- For the rear half of a 22 mm stator stack: insulates eight coils, guides the wires between them and carries the connector's board.
- Datum: the motor's axis and the stack's rear face; x across, y up.
- The stack's bore is 26 mm. Poles are 4.5 mm wide, with shoe backs at 14.5 mm and yoke flats at 18.9 mm. The slots open by 1.55 mm for a winding needle.
- Coil ends take radii 14.8 to 18.1 mm and build up 3.2 mm.
- Six taut links run from coil to coil behind the coil ends.
- The board is 1 mm thick, its front 4.5 mm behind the stack, with 1.5 mm holes at x ±7.8, y 19.2. It reaches up to y 28.6.
- Its header, 17.4 mm wide, points forward; pulling the plug drags the board toward the stack.
- About 120 °C, UL 94 V-0, 50,000 a year.

Three jobs share one moulding in PA6 V0, in a heat-stabilised grade for the 120 °C.

Sleeves with 0.68 mm walls line the slots to 10.75 mm deep. A collar 3.8 mm high holds the coil ends between flange and rim, over saddles 0.6 mm thick.

The links would cut across the bore if nothing held them out. Six pegs, 1 mm across and 1.2 high, stand on the rim at the slots and keep them outside. The two upper slots have board posts in their place.

These posts are 4.5 mm high. Their 1.3 mm pegs pass through the board and are heat-staked into 2.4 mm heads, so no screw is needed. Heads formed in the mould would not pass the board's 1.5 mm holes. The pegs are therefore moulded plain and 2.1 mm proud of the board's back, enough for the 2.7 mm³ in a head 0.6 mm high. Posts alone would leave the board's top free to bend when the plug is pulled. Two arms, 1.3 mm wide, therefore run up to y 27.5 beside the header, 0.15 mm clear of it, and pass the pull to the stack's face.

The model, in CadQuery:

```python
"""Rear insulator as moulded, before its pegs are staked over the board. Z runs to the rear."""

import math
import cadquery as cq

SHEET = 0.5
STATOR_SHEETS = 44  # the die gauges the strip and adds or drops a sheet, which holds the stack within 0.25
STACK_L = STATOR_SHEETS * SHEET
POLES = 8
POLE_PITCH = 360 / POLES
BORE_D = 26  # the stator's
POLE_W = 4.5
YOKE = 18.9  # from the axis to the yoke's inner flats
SHOE = 14.5  # from the axis to the backs of the pole shoes
NEEDLE_W = 1.55  # opening of a winding slot
SLOT_CORNER = 0.3
ROOM_CORNER = 2
LINER = 0.68
LINER_PLAY = 0.05
LINER_DRAFT = 0.5
SLEEVE_L = STACK_L / 2 - 0.25
SLEEVE_BACK = 19.7  # from the axis to a sleeve's back, across the slot's corner
COLLAR = 18.9  # from the axis to the collar's outer flats
COLLAR_BORE = 28.2
COLLAR_H = 3.8
SADDLE_H = 0.6
SADDLE_R = 0.5
FLANGE = 14.8  # from the axis to the face that the start lead lies against
FLANGE_CHAMFER = 1.2
WIRE_PEG_D = 1
WIRE_PEG_R = 18.9
WIRE_PEG_H = 1.2
PEG_RIB_W = 1.4
PEG_RIB_DEEP = 1.2
POST_D = 2.6
POST_X = 7.8
POST_Y = 19.2
POST_H = 4.5
ARM_X = 9.5  # two arms carry the board beside the header, past its pins, and bear the plug's pull on the stack's face
ARM_W = 1.3
ARM_TOP = 27.5
BOARD_PEG_D = 1.3
BOARD_PEG_H = 2.1  # over the board's back; heat-staked there into a head 2.4 across and 0.6 high
BOARD_T = 1


def slope(degrees):
    return math.tan(math.radians(degrees))


def polar(radius, degrees):
    return radius * math.cos(math.radians(degrees)), radius * math.sin(math.radians(degrees))


def turned(point, degrees):
    cos, sin = polar(1, degrees)
    return point[0] * cos - point[1] * sin, point[0] * sin + point[1] * cos


def around(part, angles):
    """Copies of a part that lies on +X, turned about Z."""
    return cq.Workplane("XY").newObject([part.val().rotate((0, 0, 0), (0, 0, 1), a) for a in angles])


SLOT_ANGLES = [(k + 0.5) * POLE_PITCH for k in range(POLES)]
PEG_ANGLES = [a for a in SLOT_ANGLES if abs(a - 90) > POLE_PITCH]  # the board's posts stand at the two upper corners
POSTS = [(POST_X, POST_Y), (-POST_X, POST_Y)]


def slot_corners(inset, back):
    """One side of the winding slot that lies on +X, from the shoe to the slot's far corner; back cuts that corner off."""
    cos, sin = polar(1, POLE_PITCH / 2)
    shoe, side, yoke = SHOE + inset, POLE_W / 2 + inset, YOKE - inset
    return [
        (shoe, (shoe * sin - side) / cos),
        turned((yoke, -side), POLE_PITCH / 2),
        (back, (yoke - back * cos) / sin),
    ]


def both_sides(corners):
    return [(x, -y) for x, y in corners] + corners[::-1]


def slot_prisms(inset, back, corner=0):
    """The eight slots, drawn in by inset and tapering from the stack's face (z = 0) into the stack."""
    outline = both_sides(slot_corners(inset, back))
    section = cq.Sketch().polygon(outline + outline[:1])
    if corner:
        section = section.vertices().fillet(corner)
    into_stack = cq.Plane(origin=(0, 0, 0), xDir=(1, 0, 0), normal=(0, 0, -1))
    prism = cq.Workplane(into_stack).placeSketch(section).extrude(SLEEVE_L, taper=LINER_DRAFT)
    return around(prism, SLOT_ANGLES)


def insulator():
    """Eight sleeves that line the slots, under a collar with a coil seat on each pole."""
    inset = LINER_PLAY + LINER
    half_saddle, tip = POLE_W / 2 + inset, NEEDLE_W / 2
    collar = (
        cq.Sketch()
        .regularPolygon(COLLAR / math.cos(math.radians(POLE_PITCH / 2)), POLES, POLE_PITCH / 2)
        .vertices()
        .fillet(ROOM_CORNER)
    )
    bore = cq.Solid.makeCone(COLLAR_BORE / 2, COLLAR_BORE / 2 + COLLAR_H * slope(LINER_DRAFT), COLLAR_H)
    part = (
        cq.Workplane("XY")
        .placeSketch(collar)
        .extrude(COLLAR_H, taper=LINER_DRAFT)
        .cut(cq.Workplane(obj=bore))
        .union(slot_prisms(LINER_PLAY, SLEEVE_BACK, SLOT_CORNER))
    )
    # windows for the wire
    window = (
        cq.Workplane("XY")
        .polyline(both_sides(slot_corners(inset, SLEEVE_BACK - LINER)))
        .close()
        .extrude(COLLAR_H)
    )
    part = part.cut(slot_prisms(inset, SLEEVE_BACK - LINER)).cut(around(window, SLOT_ANGLES))
    # a rounded saddle over each pole's end, between the flange and the rim
    seat_l = YOKE - inset - FLANGE
    saddle = (
        cq.Workplane("YZ", origin=(FLANGE, 0, 0))
        .rect(2 * half_saddle, 2 * SADDLE_H)
        .extrude(seat_l)
        .edges("|X")
        .fillet(SADDLE_R)
    )
    seat = (
        cq.Workplane("YZ", origin=(FLANGE, 0, 0))
        .center(0, COLLAR_H / 2)
        .rect(2 * half_saddle + 2, COLLAR_H)
        .extrude(seat_l)
        .cut(saddle)
    )
    part = part.cut(around(seat, [k * POLE_PITCH for k in range(POLES)]))
    # the needle's way, flared between the flanges
    flare = tip + (COLLAR_H - FLANGE_CHAMFER + SLEEVE_L) * slope(LINER_DRAFT)
    way = [(tip, -SLEEVE_L), (flare, COLLAR_H - FLANGE_CHAMFER), (flare + FLANGE_CHAMFER, COLLAR_H)]
    needle = (
        cq.Workplane("YZ", origin=(BORE_D / 2, 0, 0))
        .polyline(way + [(-y, z) for y, z in way[::-1]])
        .close()
        .extrude(3)
    )
    return part.cut(around(needle, SLOT_ANGLES))


def rear_moulding(peg_h):
    """The rear insulator, with the board's pegs standing peg_h over the board's back."""
    # pegs that the links from coil to coil run round; each rises from a rib in its sleeve's back
    rib = (
        cq.Workplane("XY", origin=(WIRE_PEG_R - PEG_RIB_W / 2 + PEG_RIB_DEEP / 2, 0, -SLEEVE_L))
        .rect(PEG_RIB_DEEP, PEG_RIB_W)
        .extrude(SLEEVE_L + COLLAR_H, taper=LINER_DRAFT)
    )
    wire_peg = cq.Workplane("XY", origin=(WIRE_PEG_R, 0, COLLAR_H)).circle(WIRE_PEG_D / 2).extrude(WIRE_PEG_H)
    part = insulator().union(around(rib, PEG_ANGLES)).union(around(wire_peg, PEG_ANGLES))
    # two posts carry the board
    post = cq.Solid.makeCone(POST_D / 2, POST_D / 2 - POST_H * slope(1), POST_H)
    for x, y in POSTS:
        board_peg = cq.Workplane("XY", origin=(x, y, 0)).circle(BOARD_PEG_D / 2).extrude(POST_H + BOARD_T + peg_h)
        part = part.union(cq.Workplane(obj=post).translate((x, y, 0))).union(board_peg)
    # an arm runs out past each post, from the rim over the slanting pole
    rim = (YOKE - LINER_PLAY - LINER + 0.1) * math.sqrt(2)
    inner, outer = ARM_X - ARM_W / 2, ARM_X + ARM_W / 2
    outline = [
        (POST_X, rim - POST_X),
        (outer, rim - outer),
        (outer, ARM_TOP),
        (inner, ARM_TOP),
        (inner, POST_Y),
        (POST_X, POST_Y),
    ]
    section = cq.Sketch().polygon(outline + outline[:1]).vertices(">Y").fillet(0.5)
    arm = cq.Workplane("XY").placeSketch(section).extrude(POST_H, taper=LINER_DRAFT)
    return part.union(arm).union(arm.mirror("YZ"))


result = rear_moulding(BOARD_PEG_H)
```
